This upright wall is the backbone of a pallet truck's drive frame. Positions are x from the centreline and z from the floor, in mm.
- It fills the space between flank panels 830 apart, from z 72 to 1,150. Webs are welded to its front at x ±252.
- Lift cranks and links swing through it between lugs at |x| 152.5 to 224.5: up to z 234, and from z 604 to 756.
- A cylinder pushes down with up to 25.5 kN on lugs welded behind it. Hydraulic ports come through at x 0, z 445 and 568.5, and a transmitter at z 500; all need spanner room.
- A mast hangs on four M8 screws, x ±45, z 845 and 885, and rises 250.
- M6 points: x 276 and 380, z 292 and 1,118; x -276 and -380, z 192, 638, 672 and 1,118.
- M12 sensors: x -70, z 530 and 650. Cable: x -105, z 600.
- Network switch on M5, centre (70, 712), 100 x 94. Fan, 80 mm, at (-165, 1,020).
- 300 a year.

Nearly everything on the drive frame meets this wall, so I make it one flat plate and let the laser place every opening. It cuts the large ones and marks the tapped M4, M5 and M6 holes, which are then drilled: an M4 core hole is 3.3 mm, too narrow to cut cleanly through this plate. The steel is S355, 10 mm thick: it welds well to lugs and webs, and an M6 thread gets 1.7 diameters without added nuts.

The crank openings run from z 600 to 760 and from the lower edge up to 240, which leaves 4 to 6 mm over the swing. Their corners have 8 mm radii, since they lie beside loaded lugs. The lower pair is open at the bottom, because the cranks reach below the plate.

The mast's screws run in two slots, 9 mm wide and 298 mm long, so its height is set without steps. The hydraulic ports get 50 mm holes and the transmitter 36 mm, which leaves room round their hexagons. At the narrowest, 12 mm of plate stays between these holes. Six short slots behind the fan serve as its grille, 6 mm wide, at 11 mm pitch and 38 to 68 mm long. Slots 10 mm wide would let a finger reach the blades, which run 16 mm in from the wall's rear face; ISO 13857 asks for 80 mm behind such a slot, but for only 10 mm behind one of 6 mm.

The part in CadQuery (millimetres):

```python
"""Bulkhead, drawn lying flat: y here is the brief's z, the rear face lies on z = 0, and the thickness goes toward the truck's front."""

import cadquery as cq

SIDES = (1, -1)  # the truck's left, then its right
CLEAR = {3: 3.4, 4: 4.5, 5: 5.5, 6: 6.6, 8: 9, 10: 11}  # clearance holes by thread
HALF_W = 420
COVER_T = 2
COVER_TOP = 1150
FLANK_T = 3
FLANK_X = HALF_W - COVER_T - FLANK_T
BUMPER_TOP = 72
MAST_TRAVEL = 250
MAST_SCREWS = [(s * 45, z) for s in SIDES for z in (845, 885)]
PLUG_HOLE = 20
BULKHEAD_T = 10
FORK_W = 173
FORK_SPREAD = 550  # over the forks: 25 a side inside the outer blocks of an 800 x 1,200 pallet to EN 13698-1, 29.5 beside the middle one
FORK_X = (FORK_SPREAD - FORK_W) / 2
RIB_GAP = 36
FLAG_X = -70
FLAG_Z = 530
STROKE = 120
ROCKER, LINK_HEEL = (-45, 98), (-45, 620)
CYLINDER_AT = (-48, 390)
CYLINDER_PORT = 55
PORT_Z = CYLINDER_AT[1] + CYLINDER_PORT
PORT_HOLE = 50
PISTON_Z = (60, 91)  # its two edges above the lower pin, lowered
OVERFLOW_WAY = 3
OVERFLOW_PORT = PISTON_Z[0] + STROKE - OVERFLOW_WAY / 2
OVERFLOW_Z = CYLINDER_AT[1] + OVERFLOW_PORT
GAUGE_PORT = CYLINDER_PORT + 55
GAUGE_HOLE = 36
BAY_X = 328
PLATE_W = 128
POWER_PLATE_Z, CONTROL_PLATE_Z, PACK_PLATE_Z = (280, 1130), (660, 1130), (180, 650)
DEVICE_EAR = 14
DEVICES = {  # width, height, depth; sockets across and up
    "Traction drive": ((120, 170, 75), (3, 3)), "Steering drive": ((100, 120, 50), (3, 3)), "Contactor": ((56, 60, 70), (2, 2)),
    "Main fuse": ((120, 72, 35), (5, 3)), "Converter": ((90, 100, 42), (3, 2)), "Computer": ((120, 130, 62), (4, 2)),
    "Safety controller": ((120, 100, 75), (5, 4)), "Network switch": ((120, 80, 30), (3, 2)), "Junction box": ((80, 80, 22), (3, 3)),
    "Charge contactor": ((72, 60, 70), (3, 2)), "Socket fuse": ((40, 60, 25), (1, 2))}
SWITCH_AT = (70, 712)
FAN_AT = (-165, 1020)
LOOP_HOLE = (-105, 600)
FAN_SCREWS = [(a * 35.75, b * 35.75) for a in SIDES for b in SIDES]
SENSOR_D = 12


def shifted(points, at):
    return [(at[0] + u, at[1] + v) for u, v in points]


def ears(name):
    """The four fixing holes of a boxed device."""
    (w, h, _), _ = DEVICES[name]
    return [(a * (w / 2 - 10), b * (h + DEVICE_EAR) / 2) for a in SIDES for b in SIDES]


def plate_screws(span):
    return [(s * (PLATE_W / 2 - 12), z) for s in SIDES for z in (span[0] + 12, span[1] - 12)]


plate = (
    cq.Workplane("XY")
    .pushPoints([(0, (BUMPER_TOP + COVER_TOP) / 2)])
    .rect(2 * FLANK_X, COVER_TOP - BUMPER_TOP)
    .extrude(BULKHEAD_T)
)

crank_top = ROCKER[1] + STROKE + 22
windows = (
    cq.Workplane("XY")
    .pushPoints([(s * FORK_X, crank_top / 2) for s in SIDES])  # bell cranks
    .rect(2 * RIB_GAP, crank_top)
    .pushPoints([(s * FORK_X, LINK_HEEL[1] + STROKE / 2) for s in SIDES])  # upper links
    .rect(2 * RIB_GAP, STROKE + 40)
    .extrude(BULKHEAD_T)
    .edges("|Z")
    .fillet(8)
)
plate = plate.cut(windows)

(x, low), (_, high) = MAST_SCREWS[:2]
plate = (
    plate.pushPoints([(s * x, (low + high + MAST_TRAVEL) / 2) for s in SIDES])  # the mast's height is set in these slots
    .slot2D(high - low + MAST_TRAVEL + 8, CLEAR[8], 90)
    .cutBlind(BULKHEAD_T)
)

for k, length in enumerate((38, 60, 68, 68, 60, 38)):  # fan grille, 6 wide to keep fingers off the blades
    plate = (
        plate.pushPoints([(FAN_AT[0], FAN_AT[1] + 11 * (k - 2.5))])
        .slot2D(length, 6)
        .cutBlind(BULKHEAD_T)
    )

for d, points in (
    (PORT_HOLE, [(0, PORT_Z), (0, OVERFLOW_Z)]),  # the cylinder's ports
    (GAUGE_HOLE, [(0, CYLINDER_AT[1] + GAUGE_PORT)]),
    (PLUG_HOLE, [LOOP_HOLE]),
    (SENSOR_D, [(FLAG_X, FLAG_Z), (FLAG_X, FLAG_Z + STROKE)]),
    (6, shifted(plate_screws(POWER_PLATE_Z), (BAY_X, 0)) + shifted(plate_screws(CONTROL_PLATE_Z) + plate_screws(PACK_PLATE_Z), (-BAY_X, 0))),
    (5, shifted(ears("Network switch"), SWITCH_AT)),
    (4, shifted(FAN_SCREWS, FAN_AT)),
):
    plate = plate.pushPoints(points).circle(d / 2).cutBlind(BULKHEAD_T)

result = plate
```
